The shaft carries a belt pulley's torque into a robot elbow's strain wave reducer: up to 1.1 N m at 4,170 rpm, with about 77 N of working belt pull, 300 a year. Distances run from the reducer's output face toward the pulley: a 5 × 14 × 5 bearing at 8 to 13 mm, the wave generator's 12 mm bore at 21 to 36, a 12 × 28 × 8 bearing at 37 to 45, a 12 × 22 × 5 grease seal at 46 to 51, and the pulley's 11 mm bore at 51.5 to 63.5. Both hubs have 4 mm keyways and an M3 set screw opposite, 24.5 and 57.5 mm from the face.

Torque is no problem: the elbow's peak of 82 N m, through 100:1 at about 75% efficiency, takes 1.1 N m, which gives about 4 MPa in a plain 11 mm shaft. The layout is about holding the wave generator true, so it sits between the two bearings.

A 15.5 mm collar, 1 mm wide, stands between large bearing and wave generator and locates both. The bearing journal and the seal's land share one diameter, 12.01 mm, a light press in the bearing. The hub seats are 11.98 and 10.98 mm, so the hubs slide on. Toward the reducer's output the shaft drops to 7 mm, which makes a shoulder for the small bearing on its 5 mm nose.

Each hub seat has a keyseat 10 mm long and 2.5 mm deep for the torque. Opposite it, a flat 0.5 mm deep gives the set screw a seat, so it only stops the hub from sliding. C45 turns and mills easily and is strong enough without hardening, but not hard enough for the seal's land: plain C45 is under 20 HRC, and a rubber lip at 2.6 m/s wants at least 45, or it wears a groove and lets grease out toward the belt. So the shaft is induction hardened to 45 to 55 HRC from 46 to 50 mm, which stops 2 mm short of the pulley's keyseat. The land is then plunge ground to 12.01 mm, as the spiral marks of turning could pump grease past the lip.

CAD program (FreeCAD, mm):

```python
"""Elbow shaft. z = 0 is the reducer's output face, and the pulley lies toward -z."""

import math
import FreeCAD as App
import Part
from FreeCAD import Vector

LEAD = 0.5
GRIP = 0.01
NOSE_GRIP = 0.008
UNDER = 0.02  # a keyseat (P9) is this much narrower than its key

KEYS = {12: dict(wide=4, sunk=2.5, long=10), 11: dict(wide=4, sunk=2.5, long=10)}
KEY_END = 1.5
FLAT_DEEP = 0.5


def profile(steps):
    """Corners (r, 0, z) of a turned outline; a step is (diameter, z) or (diameter, z, chamfer)."""
    corners, points = [Vector(s[0] / 2, 0, s[1]) for s in steps], []
    for k, (step, here) in enumerate(zip(steps, corners)):
        beside = corners[k - 1], corners[(k + 1) % len(steps)]
        points += [here + (p - here).normalize() * step[2] for p in beside] if len(step) > 2 else [here]
    return points


# The seal's land is induction hardened to 45 to 55 HRC from z = -50 to -46, then plunge ground to size
ELBOW_SHAFT = [(0, -63.5), (10.98, -63.5, LEAD), (10.98, -51.5), (12 + GRIP, -51.5, 0.3), (12 + GRIP, -37), (15.5, -37), (15.5, -36), (11.98, -36), (11.98, -21, LEAD),
               (7, -21), (7, -13), (5 + NOSE_GRIP, -13), (5 + NOSE_GRIP, -8.3, 0.3), (0, -8.3)]
ELBOW_HUBS = [(11, -63.5, -53), (12, -21, -29)]


def turned(outline):
    """A turned outline revolved about Z."""
    points = profile(outline)
    face = Part.Face(Part.makePolygon(points + [points[0]]))
    return face.revolve(Vector(0, 0, 0), Vector(0, 0, 1), 360)


def key_place(d, end, toward):
    """The middle of a keyseat's floor, on the -x side of a shaft along z."""
    k = KEYS[d]
    return Vector(k["sunk"] - d / 2, 0, end + math.copysign(KEY_END + k["long"] / 2, toward - end))


def keyseat(d, end, toward):
    """A round-ended slot along z, from the keyseat's floor out toward -x."""
    k = KEYS[d]
    mid = key_place(d, end, toward)
    r = (k["wide"] - UNDER) / 2
    tip = k["long"] / 2
    h = tip - r
    a, b = mid + Vector(0, -r, -h), mid + Vector(0, -r, h)
    c, e = mid + Vector(0, r, h), mid + Vector(0, r, -h)
    wire = Part.Wire([
        Part.LineSegment(a, b).toShape(),
        Part.Arc(b, mid + Vector(0, 0, tip), c).toShape(),
        Part.LineSegment(c, e).toShape(),
        Part.Arc(e, mid + Vector(0, 0, -tip), a).toShape(),
    ])
    return Part.Face(wire).extrude(Vector(-k["sunk"], 0, 0))


piece = turned(ELBOW_SHAFT)
for d, end, to in ELBOW_HUBS:
    flat = Part.makeBox(d / 2 + FLAT_DEEP, 2 * d, abs(to - end), Vector(d / 2 - FLAT_DEEP, -d, min(end, to)))
    piece = piece.cut(flat)
    piece = piece.cut(keyseat(d, end, to))

result = piece.removeSplitter()
Part.show(result)
```
